A small wind turbine steers itself with an upright tail fin, which a pair of supports holds at the slotted end of a tubular steel boom, one support on each side of the fin. Design the support. x runs aft and z up from the point where the boom's axis crosses the fin's centre line.

- Fin: 9 mm thick, with 1 mm of play between the supports for coatings. It has four 9 mm bolt holes, at x 0 and 195, z +84 and -84.
- Boom: 127 x 3 mm tube, rising aft at 15° and ending at x 100. Its upright slot is 14.2 mm wide and takes the fin and both supports.
- Wind load: 1,100 N sideways on the fin, from either side, at about x 70, z 0.
- Bolt heads and nuts must be within a spanner's reach.
- Rain and frost for 20 years.
- 600 a year.

The support must reach fin bolts 95 mm beyond the boom's end and pass the side load into a thin tube. I fold it from 2 mm S235, which is easily bent and welded.

Two 2 mm webs and the 10 mm gap for the fin make 14 mm, so they slide into the 14.2 mm slot and its edges are welded to them. The web is 340 x 210 mm and lies flat along the fin.

Two 45 mm legs, turned away from the fin, stiffen the part that stands out behind the boom: they raise the second moment of area from 140 to about 88,000 mm⁴. They pass above and below the sloping boom and clear it by about 8 mm at the front end. The 16 mm washers stay 9 mm from the bends.

The cut edges are broken by 0.2 mm before the support is galvanised and painted with the boom.

The part in build123d (millimetres):

```python
"""Fin channel. x runs aft and y up from the middle of the web's fin side, so the brief's datum lies at x -60; z points away from the fin."""

from build123d import *

SHEET_BREAK = 0.2
CHANNEL_L, CHANNEL_H, CHANNEL_W, CHANNEL_T = 340, 210, 45, 2
BOOM_CROSS = -60
FIN_BOLTS = [(y, z) for y in (BOOM_CROSS, 135) for z in (-84, 84)]
CLEAR = {5: 5.5, 6: 6.6, 8: 9, 10: 11, 12: 13.5, 16: 17.5, 20: 22, 24: 26, 30: 33}


def cut_edges(sheet, thickness):
    """The edges where the two sides of a folded or rolled sheet meet its cut faces."""
    across = set(sheet.edges().filter_by(lambda edge: abs(edge.length - thickness) < 0.05 * thickness))
    return sheet.faces().filter_by(lambda face: not across.isdisjoint(face.edges())).edges().filter_by(lambda edge: edge not in across)


def channel(width, legs, thickness, length):
    """Sheet folded to a U, with its web on the XY plane and its length along x."""
    with BuildPart() as part:
        with BuildSketch(Plane.YZ):
            RectangleRounded(width, 3 * legs, 2 * thickness, align=(Align.CENTER, Align.MIN))
            offset(amount=-thickness, mode=Mode.SUBTRACT)
            Rectangle(width, 2 * legs, mode=Mode.INTERSECT)
        extrude(amount=length / 2, both=True)
    return part.part


with BuildPart() as part:
    add(channel(CHANNEL_H, CHANNEL_W, CHANNEL_T, CHANNEL_L))
    chamfer(cut_edges(part.part, CHANNEL_T), SHEET_BREAK)
    with Locations(*FIN_BOLTS):
        Hole(CLEAR[8] / 2)

result = part.part
```
